- Drives a sprung, steered wheel from its differential: 41 N m at worst, both ways, 333 rpm.
- Joint centres lie 184.7 apart at ride height.
- Inner end: a hardened cup, bore 15.1, its mouth 9 outboard of the joint's centre and its floor 11 inboard. Two slots 4.1 wide take a loose 4 × 20 pin, which a sleeve round the cup keeps in. The shaft tilts up to 9° and slides as the wheel moves.
- Outer end: a bell on the wheel's axle, bore 18.1, its floor 10 beyond the centre and its mouth 5 inboard of it. A 5 mm pin is fixed across it and passes through a hardened barrel, 10 across and 14 long, that the shaft must carry. Joint angle up to 31°.
- A boot's lip runs on the shaft at 10 diameter, near the outer joint.
- Greased joints; 800 a year.

Pins and barrel rub in this shaft under load, so it needs a hard skin on a tough core: 16MnCr5, turned, case-hardened, with the holes ground and the outside zinc plated. It is baked straight after plating, no hotter than it was tempered, to drive out hydrogen that could crack the hard skin.

The inner ball is 15 mm with a 4.03 mm hole for the loose pin. Behind it the neck narrows to 8 mm, so the shaft can tilt in the cup's mouth. This is the thinnest plain section: 16 × 41,000 / (π × 8³) = 408 MPa, at the skin, where the steel is hardest. A 2 mm radius leads the neck into the cone up to the 10 mm shaft, and holds the stress there to about 1.15 × 408 = 470 MPa. In a sharp corner, even with a turning tool's 0.4 mm radius, it would be about 1.6 × 408 = 650 MPa, both ways, which invites a fatigue crack.

The outer ball is 18 mm and holds the barrel in a 10 mm cross hole. A slot 5.2 mm wide forks the ball for the fixed pin. Its root is a vee of 35° to each side, so the pin can lean through the full 31°. The tip is faced flat at 8.5 mm and clears the bell's floor by 1.5 mm with the joint straight; at 31° the round of the ball faces the floor and clears it by 1 mm.

Between them the shaft is a plain 10 mm, which is also the boot lip's running surface.

The part in CadQuery (millimetres):

```python
"""Half shaft."""

import math
import cadquery as cq


def sin(degrees):
    return math.sin(math.radians(degrees))


def cos(degrees):
    return math.cos(math.radians(degrees))


TRACK = 575
PLAY = 0.1                                       # clearance between the fixed pin and the root of the fork's slot
TYRE_D = 320
CAMBER = 2
HUB_Z = TYRE_D / 2
KINGPIN_X = 236
WHEEL_OFFSET = TRACK / 2 - KINGPIN_X
UPRIGHT_Z = HUB_Z + WHEEL_OFFSET * sin(CAMBER)
DIFF_Z = 182
DIFF_HUB_END = 32.5
THRUST_WASHER = (18, 1)
DISC_FITTED = 0.95
CUP_S = DIFF_HUB_END + THRUST_WASHER[1] + 2 * DISC_FITTED
CUP_BALL = 17
BALL, OUTER_BALL = dict(d=15, neck=8, tip=7), dict(d=18, neck=10, tip=8.5)    # the balls are faced flat at the tip
NECK_L, NECK_FILLET, SHAFT_D, DRIVE_PIN_D = 20, 2, 10, 4
BARREL_D = 10
JOINT_PIN = (5, 22)
FORK_W = JOINT_PIN[0] + 0.2
FORK_ANGLE = 35
INNER_BALL_X = CUP_S + CUP_BALL
HALF_SHAFT_L = math.hypot(KINGPIN_X - INNER_BALL_X, DIFF_Z - UPRIGHT_Z)


def neck_start(ball):
    return math.sqrt((ball["d"] / 2 + NECK_FILLET) ** 2 - (ball["neck"] / 2 + NECK_FILLET) ** 2)


def tip_radius(ball):
    return math.sqrt((ball["d"] / 2) ** 2 - ball["tip"] ** 2)


def neck_arc(ball):
    """Start, middle and end of the fillet from the ball to its neck, from the ball's centre."""
    x, z = ball["neck"] / 2 + NECK_FILLET, neck_start(ball)
    angle = math.degrees(math.atan2(z, x))
    touch = (ball["d"] / 2 * cos(angle), ball["d"] / 2 * sin(angle))
    middle = (x - NECK_FILLET * cos(angle / 2), z - NECK_FILLET * sin(angle / 2))
    return touch, middle, (ball["neck"] / 2, z)


def ball_shaft(length, diameter):
    """A shaft with a ball at z = 0 and at z = length."""
    def at(x, z):
        return x, length - z

    outer_touch, outer_middle, outer_neck = neck_arc(OUTER_BALL)
    touch, middle, neck_end = neck_arc(BALL)
    neck = BALL["neck"] / 2
    leg = NECK_FILLET * sin(22.5) / cos(22.5)
    return (
        cq.Workplane("XZ")
        .moveTo(0, -OUTER_BALL["tip"])
        .lineTo(tip_radius(OUTER_BALL), -OUTER_BALL["tip"])
        .threePointArc((OUTER_BALL["d"] / 2, 0), outer_touch)
        .threePointArc(outer_middle, outer_neck)
        .lineTo(*at(diameter / 2, NECK_L + diameter / 2 - neck))
        # a radius leads the neck into the 45 degree cone, against fatigue
        .lineTo(*at(neck + leg * sin(45), NECK_L + leg * cos(45)))
        .threePointArc(
            at(neck + NECK_FILLET * (1 - cos(22.5)), NECK_L - leg + NECK_FILLET * sin(22.5)),
            at(neck, NECK_L - leg),
        )
        .lineTo(*at(*neck_end))
        .threePointArc(at(*middle), at(*touch))
        .threePointArc(at(BALL["d"] / 2, 0), at(tip_radius(BALL), -BALL["tip"]))
        .lineTo(*at(0, -BALL["tip"]))
        .close()
        .revolve(360, (0, 0), (0, 1))
    )


FORK_ROOT = (JOINT_PIN[0] / 2 + PLAY) / cos(FORK_ANGLE)    # the fork's slot is a vee, so the pin can lean both ways
FORK_TOP = FORK_ROOT + OUTER_BALL["d"] * sin(FORK_ANGLE) / cos(FORK_ANGLE)
FORK_SLOT = [
    (0, FORK_ROOT),
    (OUTER_BALL["d"], FORK_TOP),
    (OUTER_BALL["d"], -OUTER_BALL["d"]),
    (-OUTER_BALL["d"], -OUTER_BALL["d"]),
    (-OUTER_BALL["d"], FORK_TOP),
]

fork_slot = cq.Workplane("XZ").polyline(FORK_SLOT).close().extrude(FORK_W / 2, both=True)
barrel_hole = cq.Workplane("XZ").circle(BARREL_D / 2).extrude(OUTER_BALL["d"], both=True)
drive_pin_hole = (
    cq.Workplane("XZ")
    .center(0, HALF_SHAFT_L)
    .circle((DRIVE_PIN_D + 0.03) / 2)
    .extrude(BALL["d"], both=True)
)

result = (
    ball_shaft(HALF_SHAFT_L, SHAFT_D)
    .cut(fork_slot)
    .cut(barrel_hole)
    .cut(drive_pin_hole)
)
```
